A drone's leg is a carbon tube, 30 mm outside and 28 mm inside, that pushes up into a socket, is held by a clamp at the socket's mouth and comes out again by hand. Its upper end needs a fitting, because the tube alone can't bear on a pin.

The socket's bore is 30.2 mm and ends in a flat face; measure from there. A fixed steel pin of 4 mm crosses the bore at right angles, its centre 11 mm below the face. The fitting has to turn the leg to its right angle on that pin and pass the landing load to the face. Half a turn round is as good, since the foot is alike at both ends. The tube can be cut to suit.

A hard landing pushes up the leg with about 350 N. If it comes down on one end of the foot, it also twists the leg with 46 N m. Mud and rain get in. Make it for 100 a year.

The push and the twist are best kept apart. The top face takes the 350 N against the socket's end, and a fork astride the pin takes the 46 N m. The slot is 4.15 mm wide and 13.5 mm deep, so its floor stays 0.5 mm clear of the pin.

I turn the plug from 6061-T6 tube and mill the slot. The head is 30 mm across, like the carbon tube, and 17 mm long; its top edge is bevelled to enter the socket. With a 25 mm bore its wall is 2.5 mm. The twist puts 46 N m / 27.5 mm = 1.7 kN on each side of the fork. The round pin meets the slot's flat side along a line only 2.5 mm long, so the alloy, which yields at some 275 MPa, is dented there by a hard landing. A dent stops growing at about three times the yield, 825 MPa: it is then 1.7 kN / (2.5 mm × 825 MPa) = 0.8 mm wide and 0.04 mm deep. That adds about 0.2° of play each way. The fork itself holds: the mean shear at the root of each half is 1.7 kN / (2.5 × 39 mm), or 17 MPa.

A spigot of 27.8 mm goes 30 mm into the tube with a bond line of 0.1 mm. The same twist shears the glue by only about 1.3 MPa. Anodising protects the plug outdoors.

The model, in build123d:

```python
"""Leg plug."""

from build123d import *

GLUE = 0.1  # bond line
STRUT_D = 30
STRUT_BORE = 28
SOCKET_TOP = 9
CROSS_PIN_AT, CROSS_PIN_D, LEG_PLUG_HEAD, LEG_PLUG_SPIGOT = 20, 4, 17, 30
SUB = Mode.SUBTRACT


def block(x0, x1, y0, y1, z0, z1, mode=Mode.ADD):
    with Locations((x0, y0, z0)):
        Box(x1 - x0, y1 - y0, z1 - z0, align=Align.MIN, mode=mode)


def outline(points, plane=Plane.XY):
    with BuildSketch(plane, mode=Mode.PRIVATE) as drawn:
        with BuildLine():
            Polyline(*points, close=True)
        make_face()
    return drawn.sketch


def turn_z(points, mode=Mode.ADD):
    """Revolves a profile of (z, diameter) about Z."""
    revolve(outline([(d / 2, z) for z, d in points], Plane.XZ), Axis.Z, mode=mode)


LEG_PLUG = [(0, STRUT_D - 2), (-1, STRUT_D), (-LEG_PLUG_HEAD, STRUT_D), (-LEG_PLUG_HEAD, STRUT_BORE - 2 * GLUE),
            (0.5 - LEG_PLUG_HEAD - LEG_PLUG_SPIGOT, STRUT_BORE - 2 * GLUE), (-LEG_PLUG_HEAD - LEG_PLUG_SPIGOT, STRUT_BORE - 2 * GLUE - 1)]
LEG_PLUG_BORE, FORK_W, FORK_DEPTH = 25, CROSS_PIN_D + 0.15, CROSS_PIN_AT - SOCKET_TOP + 2.5

with BuildPart() as part:
    turn_z(LEG_PLUG + [(LEG_PLUG[-1][0], LEG_PLUG_BORE), (0, LEG_PLUG_BORE)])
    block(-FORK_W / 2, FORK_W / 2, -STRUT_D, STRUT_D, -FORK_DEPTH, 0, SUB)

result = part.part
```
